This is the middle housing of a small servo motor. It holds the wound stator, leads its heat away and joins the two end housings. Stations run rearward from the motor's mounting face.

- It fills 9.9 to 121 mm and stays inside the front flange's 89.4 mm square.
- Front flange: 79 mm spigot; M4 screws at (23.3, 40), (-40, 23.3), (-23.3, -40), (40, -23.3).
- Rear housing: 81 mm spigot; M4 screws at (±40, 23.3), (±23.3, -40).
- Stator: steel stack, 80.16 +0.035/-0.06 mm across, from 34 to 59.5 mm, put in from the rear. A notch at the bottom of its rim takes a 3 mm pin. It is then potted in resin.
- Four M6 mounting bolts on a 100 mm circle at 45°, with 10 mm heads behind the flange, need straight tool access.
- It takes 3.61 Nm and about 100 W of heat.
- 12,000 a year.

The outside can be the same over the whole length, so I extrude it in aluminium 6063-T6, which also conducts the stator's heat. Only the bore, the ends and one pin hole are machined.

The corners are hollowed for the mounting bolts. Their faces lie 43.8 mm from the axis and the M6 heads reach in to 45 mm, which leaves 1.2 mm. The wall behind these hollows goes down to 3.3 mm.

The bore steps from 81 to 80 to 79 mm. The stack enters through the wide end and stops on a 0.5 mm shoulder at 34 mm. The 80 mm seat is 0.16 mm smaller than the stack. At 170 °C it opens by about 0.28 mm, so the stack drops in and is gripped on cooling.

A 3 mm wide groove ahead of the shoulder fills with resin and locks the stator endwise. A 2.98 mm hole at 46.75 mm holds the pin that sets its angle.

The model, in CadQuery:

```python
"""Body."""

from math import radians, sqrt, tan
import cadquery as cq

PITCH = {3: 0.5, 4: 0.7, 5: 0.8}
DRILL_POINT = 140
LEAD_IN = 0.5
BODY_FRONT = 9.9
BODY_REAR = 121
HALF = 44.4
RIB_EDGE, SHELL_R = 28.2, 44
FLAT_EDGE, GROOVE_AT, GROOVE_EDGE, GROOVE_DEPTH = 10.5, 16.8, 19.4, 2.3
EDGE_BEVEL = (1.6, 2.2)
FRONT_SEAT_D, STATOR_D, REAR_SEAT_D = 79, 80, 81
STATOR_SEAT_END = 61
RESIN_KEY_AT, RESIN_KEY_W, RESIN_KEY_D = 28, 3, 80.6  # a groove that the winding's resin fills, which locks the stator endwise
SCREW_OUT, SCREW_ALONG, SCREW_THREAD = 40, 23.3, 10
FRONT_SCREWS = [(SCREW_ALONG, SCREW_OUT), (-SCREW_OUT, SCREW_ALONG), (-SCREW_ALONG, -SCREW_OUT), (SCREW_OUT, -SCREW_ALONG)]
REAR_SCREWS = [(SCREW_OUT, SCREW_ALONG), (-SCREW_OUT, SCREW_ALONG), (-SCREW_ALONG, -SCREW_OUT), (SCREW_ALONG, -SCREW_OUT)]
STACK_AT = 34
LAMINATIONS = 51
LAMINATION_T = 0.5
DOWEL_LENGTH = 6
DOWEL_HOLE = 2.98
STACK = LAMINATIONS * LAMINATION_T
STACK_MIDDLE = STACK_AT + STACK / 2


def lean(depth, angle):
    """How far a drafted wall moves over that depth."""
    return depth * tan(radians(angle))


def outline(points):
    """A sketch through (x, y) corners; a third number rounds that corner."""
    corners = [p[:2] for p in points]
    sketch = cq.Sketch().polygon([*corners, corners[0]])
    for x, y, *radius in points:
        if radius:
            sketch.reset().vertices(cq.selectors.NearestToPointSelector((x, y, 0))).fillet(radius[0])
    return sketch.reset()


def section(points):
    """The solid that (radius, z) corners make when revolved about Z."""
    return cq.Workplane("XZ").polyline(points).close().revolve(360, (0, 0, 0), (0, 1, 0))


def mirrored(half):
    """The corners of a whole outline from those of its +X half."""
    return [*half, *((-x, *rest) for x, *rest in reversed(half))]


def tapped(d, depth):
    """A tapped hole from z = 0 down, drilled three pitches deeper."""
    drill_r = (d - PITCH[d]) / 2
    drill_depth = depth + 3 * PITCH[d]
    return section([(0, 0), (d / 2, 0), (d / 2, -depth), (drill_r, -depth), (drill_r, -drill_depth),
                    (0, -drill_depth - lean(drill_r, 90 - DRILL_POINT / 2))])


SHELL_CORNER = sqrt(SHELL_R**2 - RIB_EDGE**2)
BODY_BORE = [(REAR_SEAT_D / 2 + LEAD_IN, BODY_REAR), (REAR_SEAT_D / 2, BODY_REAR - 2 * LEAD_IN), (REAR_SEAT_D / 2, STATOR_SEAT_END + 2),
             (STATOR_D / 2, STATOR_SEAT_END), (STATOR_D / 2, STACK_AT), (FRONT_SEAT_D / 2, STACK_AT),
             (FRONT_SEAT_D / 2, RESIN_KEY_AT + RESIN_KEY_W), (RESIN_KEY_D / 2, RESIN_KEY_AT + RESIN_KEY_W),
             (RESIN_KEY_D / 2, RESIN_KEY_AT), (FRONT_SEAT_D / 2, RESIN_KEY_AT),
             (FRONT_SEAT_D / 2, BODY_FRONT + 2 * LEAD_IN), (FRONT_SEAT_D / 2 + LEAD_IN, BODY_FRONT)]


def corner_channel():
    """The hollow that clears a mounting bolt, from the side rib to the top flat."""
    return [(HALF, RIB_EDGE, 0.8), (SHELL_CORNER, RIB_EDGE, 3), (RIB_EDGE, SHELL_CORNER, 3),
            (RIB_EDGE, HALF - EDGE_BEVEL[1], 0.8), (RIB_EDGE - EDGE_BEVEL[0], HALF, 0.8)]


def body_outline():
    upper = [(HALF, FLAT_EDGE, 1), (HALF - GROOVE_DEPTH, GROOVE_AT, 0.8), (HALF, GROOVE_EDGE, 0.8), *corner_channel()]
    return outline(mirrored([*((x, -y, r) for x, y, r in reversed(upper)), *upper]))


body = (
    cq.Workplane("XY", origin=(0, 0, BODY_FRONT))
    .placeSketch(body_outline())
    .extrude(BODY_REAR - BODY_FRONT)
    .cut(section([(0, BODY_REAR), *BODY_BORE, (0, BODY_FRONT)]))
)

rear_hole = tapped(4, SCREW_THREAD)
front_hole = rear_hole.rotate((0, 0, 0), (1, 0, 0), 180)
for x, y in FRONT_SCREWS:
    body = body.cut(front_hole.translate((x, y, BODY_FRONT)))
for x, y in REAR_SCREWS:
    body = body.cut(rear_hole.translate((x, y, BODY_REAR)))

# at the bottom, for the pin that sets the stator's angle
body = body.cut(
    cq.Workplane("XZ", origin=(0, -HALF, STACK_MIDDLE)).circle(DOWEL_HOLE / 2).extrude(-DOWEL_LENGTH)
)

result = body
```
